All electronics of a control box sit on this piece, so that they can be wired and tested on the bench. Positions are from its centre, across and along. The box offers M4 threads at ±72, ±45 mm. Its inside is 184 × 248 mm, with 16 mm square posts, rounded by 5 mm, centred at ±86, ±121 mm. A circuit board needs M3 standoffs at -70, 0 and 70 mm across, ±33 mm along. Four potted units need M3 threads at ±79 mm along: two have theirs at -74.5 and 2.5 mm across, the other two at 12.5 and 75.5 mm. The motor drivers among them shed heat through their bases. The box is sealed and rides on a moving machine. 1,000 are needed each year.

A flat plate is enough, because every unit brings its own base. It is laser cut from 2 mm 5052 aluminium, which spreads the drivers' heat and is thick enough for clinched fasteners. These give steel M3 threads without loose nuts, so each unit is fixed from one side.

The outline is 161 × 228 mm. That leaves 11.5 mm to the side walls and 10 mm to the end walls for fingers and leads. The corners have a 5 mm radius and pass the box's posts with 1.7 mm to spare.

Fourteen 4.2 mm holes take the clinched parts: six standoffs for the board and eight nuts for the units. The two nuts at 75.5 mm across set the plate's width. On a plate 160 mm across they would lie 4.5 mm from the edge, 0.3 mm less than the usual minimum for M3, so the edge could bulge and the nuts grip less; 161 mm gives them 5 mm. Four 4.5 mm holes take the M4 screws into the box. There are no bends, so one cut finishes the piece.

The model, in CadQuery:

```python
"""Mounting plate."""

import cadquery as cq

CLEAR = {3: 3.4, 4: 4.5, 5: 5.5, 6: 6.6, 8: 9}  # ISO 273 clearance holes
CLINCH_HOLE = {3: 4.2, 5: 6.4, 6: 8.7}
CHASSIS = (161, 228, 2)  # its width leaves the outermost clinch nuts 5 mm to the edge
CHASSIS_SCREWS = (144, 90)
BOARD_SCREWS = (140, 66)
BOARD_HOLES = [(k * BOARD_SCREWS[0] / 2, s * BOARD_SCREWS[1] / 2) for k in (-1, 0, 1) for s in (-1, 1)]
DRIVER, SMALL_UNIT, UNIT_EAR, UNIT_Y, DRIVER_X, SMALL_X = (70, 50, 24), (56, 50, 24), 7, 79, -36, 44
SIDES = (-1, 1)


def unit_holes(x, end):
    wide = (DRIVER if x == DRIVER_X else SMALL_UNIT)[0]
    return [(x + s * (wide + UNIT_EAR) / 2, end * UNIT_Y) for s in SIDES]


UNIT_HOLES = [hole for x in (DRIVER_X, SMALL_X) for end in SIDES for hole in unit_holes(x, end)]

result = (
    cq.Workplane("XY")
    .box(*CHASSIS, centered=(True, True, False))
    .edges("|Z")
    .fillet(5)
    .faces(">Z")
    .workplane(origin=(0, 0, CHASSIS[2]))
    .rarray(*CHASSIS_SCREWS, 2, 2)
    .hole(CLEAR[4])
    .faces(">Z")
    .workplane(origin=(0, 0, CHASSIS[2]))
    .pushPoints(BOARD_HOLES + UNIT_HOLES)
    .hole(CLINCH_HOLE[3])  # clinched standoffs and nuts
)
```
